This part carries a micro servo's drive on its circuit board. Datum: middle of the board's top; y along the stroke, z up.

- Motor: 4.0 mm can, axis x 1.55, z 2.4, from y -6.9 (shaft end) to 4.1. Gears need its centre held.
- Leadscrew: axis x -2.15, z 2.4. Bearing 3 x 1 mm from y 7.9, then a 2.0 mm nut. Bush 1.8 x 1.1 mm, flange 3.0 x 0.3. The gear's hub ends at y -8.95.
- Slider: 4.6 long, 2.0 wide, 2.7 below z 1.25, horn 0.8 wide on top; moves 4.55 mm each way from y 0.
- Board: screw holes at (4.33, -6.7), (4.33, -0.1), (-4.35, ±7.25) for 0.8 x 2.4 screws through 0.6 mm; 0.8 mm locating holes at (0.4, -6.4), (3.2, 3.0).
- Keep clear: 2.0 mm screw heads at (±6.15, ±7).

Thrust is 2.1 N both ways. Damp, 0 to 40 °C. 100,000 a year.

One moulding holds both axes, so the gears' centre distance comes from the tool and not from assembly. PA6 is tough enough for thread-forming screws and for lips staked over the bearing.

The slider's channel is 14.2 mm long: 9.1 + 4.6 + 0.5 mm to spare. It opens downward, with a 1.0 mm slot above for the horn. The motor's seat is cored from the gear end and drafted, but four straight ribs grip the can 0.06 mm tight. Two 1.6 mm hoops close over it, each with a channel for glue.

The bearing drops into a pocket open at the top, 1 mm long so that it has no end play. The pocket is 3.0 mm wide at the leadscrew's axis and widens upward by 1° a side. Its lips are moulded upright, 0.3 mm thick at the tip and up to 1.3 mm above the axis, and are staked once the bearing is in. Moulded in their staked form they would leave a window of 2.7 mm, 0.3 mm too narrow for the bearing, and an undercut in the tool. Six crush ribs hold the bush, 0.1 mm tight. The front face is at y -8.3, which leaves 0.35 mm between flange and hub for the nylon's growth. Bosses 1.8 mm high take the screws' full reach, and two 0.6 mm pegs locate the frame.

The model, in CadQuery:

```python
"""Frame."""

import math
import cadquery as cq

MODULE = 0.2
GEAR_TEETH = 29
PINION_TEETH = 8
LEAD_IN = 0.1
AXIS_Z, SCREW_X = 2.4, -2.15
MOTOR_X = SCREW_X + MODULE * (GEAR_TEETH + PINION_TEETH) / 2
BEARING_D = 3
BEARING_W = 1
BEARING_Y = 7.9
BUSH_D = 1.8
MOTOR_D, MOTOR_L, MOTOR_Y = 4, 11, -6.9
MOTOR_REAR = MOTOR_Y + MOTOR_L
HOUSING_W, HOUSING_H, HOUSING_R, HOUSING_FRONT, HOUSING_REAR = 4.1, 3.85, 0.9, -8.3, 9.4
WALL, DRAFT, EDGE_R, BLEND_R = 0.65, 2, 0.25, 0.3
TAPER = math.tan(math.radians(DRAFT))
ARCH_Y, ARCH_H, WINDOW_W, NUT_HOLE_D, SCREW_WAY_D = 7.7, 4.2, 2.7, 2.3, 2.0
POCKET_L, LUG_W, LUG_H = BEARING_W, 0.3, 1.3  # the bearing's pocket, without end play, and its lips before staking
SLOT_L, SLOT_W = 14.2, 1.0
BODY_ROOM_W, FOOT_ROOM_W, FOOT_ROOM_H = 2.2, 2.9, 1.35
CRADLE_FRONT, CRADLE_REAR, LIP_H, LIP_W = -7.5, 4.0, 2.3, 0.35
MOTOR_SEAT_D, SEAT_DRAFT = MOTOR_D + 0.1, 0.5  # widens toward the gears, and leaves room for the glue
MOTOR_RIB_ANGLES, MOTOR_RIB_R, MOTOR_GRIP = (55, 125, 230, 310), 0.6, 0.06
HOOP_W, HOOP_YS, HOOP_BLEND_R = 1.6, (-4.55, 1.15), 0.6
HOOP_R = MOTOR_SEAT_D / 2 + WALL
CHANNEL_W, CHANNEL_RISE, CHANNEL_LEAN = 0.8, 0.4, 25  # the raised glue channel of each hoop
BUSH_SEAT_D, RIBS, RIB_R, RIB_GRIP = BUSH_D + 0.1, 6, 0.25, 0.1  # crush ribs hold the bush
BOSS_D, BOSS_H, PILOT_D = 1.6, 1.8, 0.65
CRADLE_SIDE = MOTOR_X + HOOP_R + AXIS_Z * TAPER
BOSSES = [(CRADLE_SIDE, CRADLE_FRONT + BOSS_D / 2), (CRADLE_SIDE, -0.1), *((-4.35, side * 7.25) for side in (-1, 1))]
PEGS, PEG_D, PEG_L = [(0.4, -6.4), (3.2, 3.0)], 0.6, 0.5


def across(y, x=0, z=0):
    """A workplane square to the leadscrew: its x and y are the frame's x and z; it extrudes toward -y."""
    return cq.Workplane("XZ", origin=(x, y, z))


def housing_section(height, radius):
    return (
        cq.Sketch()
        .push([(0, height / 2)])
        .trapezoid(HOUSING_W, height, 90 - DRAFT)
        .reset()
        .vertices(">Y")
        .fillet(radius)
        .reset()
    )


def hoop_section(offset):
    """The motor's seat with its raised channel, grown by offset, about the motor's axis."""
    radius = MOTOR_SEAT_D / 2 + offset
    return (
        cq.Sketch()
        .circle(radius)
        .push([(0, radius + CHANNEL_RISE - 0.5)])
        .trapezoid(CHANNEL_W + 1.2 * offset + 2 * math.tan(math.radians(CHANNEL_LEAN)), 1, 90 - CHANNEL_LEAN)
        .reset()
        .clean()
        .vertices(cq.selectors.BoxSelector((-radius, radius / 2, -1), (radius, 2 * radius, 1)))
        .fillet(0.1 + offset / 3)
        .reset()
    )


def slider_room():
    """The channel that guides the slider, open underneath."""
    # The slider's wide foot and its body, arched over the thread
    foot, body, ledge = FOOT_ROOM_W / 2, BODY_ROOM_W / 2, FOOT_ROOM_H
    return (
        across(0, SCREW_X)
        .moveTo(body, AXIS_Z)
        .vLineTo(ledge)
        .hLineTo(foot)
        .vLineTo(0)
        .hLineTo(-foot)
        .vLineTo(ledge)
        .hLineTo(-body)
        .vLineTo(AXIS_Z)
        .threePointArc((0, AXIS_Z + body), (body, AXIS_Z))
        .close()
        .extrude(SLOT_L / 2, both=True)
        .edges("|Y")
        .filter(lambda e: abs(e.Center().z - ledge) < 0.01)
        .fillet(0.15)
    )


def bearing_pocket():
    # The bearing's seat as moulded, open upward
    section = (
        cq.Sketch()
        .circle(BEARING_D / 2)
        .push([(0, AXIS_Z / 2)])
        .trapezoid(BEARING_D + AXIS_Z * TAPER, AXIS_Z, 90 - math.degrees(math.atan(TAPER / 2)), angle=180)
        .reset()
        .clean()
    )
    return across(BEARING_Y + POCKET_L, SCREW_X, AXIS_Z).placeSketch(section).extrude(POCKET_L)


def bush_seat(start):
    length = -SLOT_L / 2 - start
    ribs = (
        across(-SLOT_L / 2, SCREW_X, AXIS_Z)
        .polarArray((BUSH_D - RIB_GRIP) / 2 + RIB_R, 0, 360, RIBS)
        .circle(RIB_R)
        .extrude(length)
    )
    return across(-SLOT_L / 2, SCREW_X, AXIS_Z).circle(BUSH_SEAT_D / 2).extrude(length).cut(ribs)


def motor_way():
    """The motor's seat between its ribs, and the hoops' channel, from the gear end to the motor's shoulder."""
    length = MOTOR_REAR - HOUSING_FRONT
    widening = length * math.tan(math.radians(SEAT_DRAFT))
    mouth = hoop_section(widening).wires().val()
    shoulder = mouth.offset2D(-widening)[0].moved(cq.Location((0, 0, -length)))
    rib_x = (MOTOR_D - MOTOR_GRIP) / 2 + MOTOR_RIB_R
    ribs = (
        cq.Workplane("XY")
        .pushPoints([(rib_x * math.cos(math.radians(a)), rib_x * math.sin(math.radians(a))) for a in MOTOR_RIB_ANGLES])
        .circle(MOTOR_RIB_R)
        .extrude(-length)
    )
    return (
        cq.Workplane(obj=cq.Solid.makeLoft([mouth, shoulder]))
        .cut(ribs)
        .rotate((0, 0, 0), (1, 0, 0), 90)
        .translate((MOTOR_X, HOUSING_FRONT, AXIS_Z))
    )


def screw_way(diameter, start, end):
    return across(end, SCREW_X, AXIS_Z).circle(diameter / 2).extrude(end - start)


def frame_body():
    """The frame without the bearing's pocket."""
    box, arch = housing_section(HOUSING_H, HOUSING_R), housing_section(ARCH_H, HOUSING_W / 2 - 0.15)
    # slider housing, blended into an arch round the bearing
    blend = (
        across(SLOT_L / 2, SCREW_X)
        .placeSketch(box, arch.moved(cq.Location((0, 0, SLOT_L / 2 - ARCH_Y))))
        .loft()
    )
    frame = (
        across(SLOT_L / 2, SCREW_X)
        .placeSketch(box)
        .extrude(SLOT_L / 2 - HOUSING_FRONT)
        .union(across(HOUSING_REAR, SCREW_X).placeSketch(arch).extrude(HOUSING_REAR - ARCH_Y))
        .union(blend)
        .faces("<Y or >Y")
        .edges("not <Z")
        .fillet(EDGE_R)
    )
    # motor cradle and screw bosses
    cradle_y = (CRADLE_FRONT + CRADLE_REAR) / 2
    cradle = (
        cq.Sketch()
        .push([((SCREW_X + CRADLE_SIDE) / 2, cradle_y)])
        .rect(CRADLE_SIDE - SCREW_X, CRADLE_REAR - CRADLE_FRONT)
        .push(BOSSES[:2])
        .circle(BOSS_D / 2)
        .reset()
        .clean()
        .vertices(
            cq.selectors.BoxSelector(
                (CRADLE_SIDE - 0.01, BOSSES[0][1], -1), (CRADLE_SIDE + 0.01, CRADLE_REAR + 1, 1)
            )
        )
        .fillet(BLEND_R)
        .reset()
    )
    flank = (
        cq.Sketch()
        .push([(SCREW_X, 0)])
        .rect(HOUSING_W, 2 * BOSSES[-1][1])
        .push(BOSSES[2:])
        .circle(BOSS_D / 2)
        .reset()
        .clean()
        .vertices(cq.selectors.BoxSelector((SCREW_X - HOUSING_W / 2 - 0.01, -SLOT_L, -1), (SCREW_X, SLOT_L, 1)))
        .fillet(BLEND_R)
        .reset()
    )
    for sole in (cradle, flank):
        frame = frame.union(cq.Workplane("XY").placeSketch(sole).extrude(BOSS_H, taper=DRAFT))
    frame = frame.union(
        cq.Workplane("XY")
        .box(
            MOTOR_X + MOTOR_SEAT_D / 2 + LIP_W - SCREW_X,
            CRADLE_REAR - CRADLE_FRONT - 2 * BOSS_H * TAPER,
            LIP_H - BOSS_H,
            centered=(False, True, False),
        )
        .translate((SCREW_X, cradle_y, BOSS_H))
    )
    # hoops, blended into the housing's shoulder
    hoop = (
        hoop_section(WALL)
        .push([(0, HOOP_R)])
        .rect(3 * HOOP_R, 2 * HOOP_R, mode="i")
        .push([(0, -(AXIS_Z - BOSS_H) / 2)])
        .trapezoid(2 * (HOOP_R + (AXIS_Z - BOSS_H) * TAPER), AXIS_Z - BOSS_H, 90 - DRAFT)
        .push([(SCREW_X - MOTOR_X, -AXIS_Z)])
        .face(box)
        .reset()
        .clean()
        .vertices(
            cq.selectors.NearestToPointSelector(
                (SCREW_X + HOUSING_W / 2 - HOOP_BLEND_R / 2 - MOTOR_X, HOUSING_H - AXIS_Z, 0)
            )
        )
        .fillet(HOOP_BLEND_R)
        .reset()
    )
    for y in HOOP_YS:
        frame = frame.union(across(y, MOTOR_X, AXIS_Z).placeSketch(hoop).extrude(HOOP_W / 2, both=True))
    # the motor slides in from the gear end, up to a shoulder in the housing's side
    frame = frame.cut(motor_way())
    # slider channel, slot and the leadscrew's holes
    frame = frame.cut(slider_room())
    frame = frame.cut(
        cq.Workplane("XY", origin=(SCREW_X, 0, AXIS_Z)).rect(SLOT_W, SLOT_L).extrude(HOUSING_H)
    )
    frame = frame.cut(bush_seat(HOUSING_FRONT))
    frame = frame.cut(screw_way(SCREW_WAY_D, SLOT_L / 2, BEARING_Y))
    frame = frame.cut(screw_way(NUT_HOLE_D, BEARING_Y + POCKET_L, HOUSING_REAR))
    # lead-in of the bearing's pocket
    lead_in = (
        cq.Sketch()
        .push([(0, -1.5 * LEAD_IN)])
        .trapezoid(POCKET_L + 2 * LEAD_IN, 3 * LEAD_IN, math.degrees(math.atan(3)), angle=180)
        .reset()
    )
    frame = frame.cut(
        cq.Workplane("YZ", origin=(SCREW_X, BEARING_Y + POCKET_L / 2, ARCH_H))
        .placeSketch(lead_in)
        .extrude(WINDOW_W / 2, both=True)
    )
    # screw pilots and locating pegs
    frame = frame.cut(cq.Workplane("XY").pushPoints(BOSSES).circle(PILOT_D / 2).extrude(HOUSING_H))
    frame = frame.union(cq.Workplane("XY").pushPoints(PEGS).circle(PEG_D / 2).extrude(-PEG_L))
    return frame.edges("<Z").chamfer(LEAD_IN)


# the pocket's lips stand upright until the bearing is in; drafted on both sides, they are LUG_W thick at the tip
lips = (
    cq.Sketch()
    .push([(0, LUG_H / 2)])
    .trapezoid(BEARING_D + 2 * LUG_W + 3 * LUG_H * TAPER, LUG_H, 90 - DRAFT)
    .reset()
)

result = (
    frame_body()
    .union(across(BEARING_Y + POCKET_L, SCREW_X, AXIS_Z).placeSketch(lips).extrude(POCKET_L))
    .cut(bearing_pocket())
)
```
